Design the beam that carries one end of a hanging foot well in a ride-on platform. All positions are from the beam's middle.

It fits between two side rails whose inner faces lie at ±284 mm. Each rail has two 5.5 mm holes, 10 mm above and below the beam's mid-height. The well's 5 mm end wall lies against the beam's outer face. Behind that wall, two short beams present M5 threads at ±70 mm, also 10 mm above and below mid-height, for screws that come through your part. The wall has further 5.5 mm holes at ±225 mm, 10 mm below mid-height. The deck on top has M5 countersunk holes at ±205 mm, on the beam's centreline.

Allow for 600 N at mid-span, which is half the proof load. Use is indoors. Four are needed a year.

I treat this as a simple beam: 600 N × 568 mm / 4 = 85 N m. A 20 × 40 mm slotted profile in 6063-T6, standing upright, has a section modulus of about 2,450 mm³ and sees 35 MPa.

It is sawn to 568 mm, the distance between the side rails. Its two 4.2 mm cores lie 20 mm apart, which matches the rails' holes, and that bore is already the tapping size for M5. Each core is threaded 17 mm deep at both ends, so the corners need no brackets.

Four 5.5 mm holes cross the 20 mm width at ±70 mm for the screws into the short beams. The fixings at ±225 and ±205 mm need no holes, because slot nuts sit in the outer and upper grooves and can slide to meet the sheet. The cross holes are drilled in a jig after sawing.

The part in CadQuery (millimetres):

```python
"""Cross member."""

import math
import cadquery as cq

CLEARANCE = {3: 3.4, 4: 4.5, 5: 5.5, 6: 6.6, 8: 9}
BAR, BAR_EDGE, CORE_D, WEB = 20, 1.5, 4.2, 1.5
SLOT_W, SLOT_LIP, SLOT_ROOM, SLOT_DEPTH = 6.2, 1.6, 11, 6.1
CORE_TAP = 17  # depth of the M5 thread in a profile's end
POST_X = 294
MAST_X = 70
SIDES = (-1, 1)


def slot_corners(centre, normal):
    """One T-slot's corners, anticlockwise, in the face that looks along normal from a core."""
    flank = BAR / 2 - WEB / math.sqrt(2)
    half = [(SLOT_W / 2, 0), (SLOT_W / 2, SLOT_LIP), (SLOT_ROOM / 2, SLOT_LIP), (SLOT_ROOM / 2, flank - SLOT_ROOM / 2), (flank - SLOT_DEPTH, SLOT_DEPTH)]
    nx, ny = normal
    return [(nx * (BAR / 2 - d) - ny * u, centre + ny * (BAR / 2 - d) + nx * u) for u, d in [(-u, d) for u, d in half] + half[::-1]]


def cores(cells):
    return [(k - (cells - 1) / 2) * BAR for k in range(cells)]


def profile(length):
    """A length of 20 x 40 profile along z from 0, long side along y."""
    ys, a, b = cores(2), BAR / 2, BAR
    outline = [(a, -b), *(p for y in ys for p in slot_corners(y, (1, 0))), (a, b), *slot_corners(ys[-1], (0, 1)),
               (-a, b), *(p for y in ys[::-1] for p in slot_corners(y, (-1, 0))), (-a, -b), *slot_corners(ys[0], (0, -1))]
    flank, neck = a - WEB / math.sqrt(2), a - SLOT_ROOM / 2 - WEB
    quarter = [(a - SLOT_LIP, neck), (flank - neck, neck), (flank - SLOT_DEPTH, SLOT_DEPTH)]
    half = [(x, -y) for x, y in quarter[::-1]] + quarter
    return (
        cq.Workplane("XY")
        .polyline(outline).close()
        .polyline(half + [(-x, -y) for x, y in half]).close()
        .pushPoints([(0, y) for y in ys]).circle(CORE_D / 2)
        .extrude(length)
        .edges("|Z and (<X or >X) and (<Y or >Y)").fillet(BAR_EDGE)
    )


CROSS_L = 2 * POST_X - BAR

end_taps = cq.Workplane("XY").pushPoints([(0, y) for y in cores(2)]).circle(5 / 2).extrude(CORE_TAP)
across = (
    cq.Workplane("YZ")
    .pushPoints([(y, CROSS_L / 2 + s * MAST_X) for s in SIDES for y in cores(2)])
    .circle(CLEARANCE[5] / 2)
    .extrude(BAR / 2, both=True)
)

result = (
    profile(CROSS_L)
    .cut(end_taps)
    .cut(end_taps.translate((0, 0, CROSS_L - CORE_TAP)))
    .cut(across)
)
```
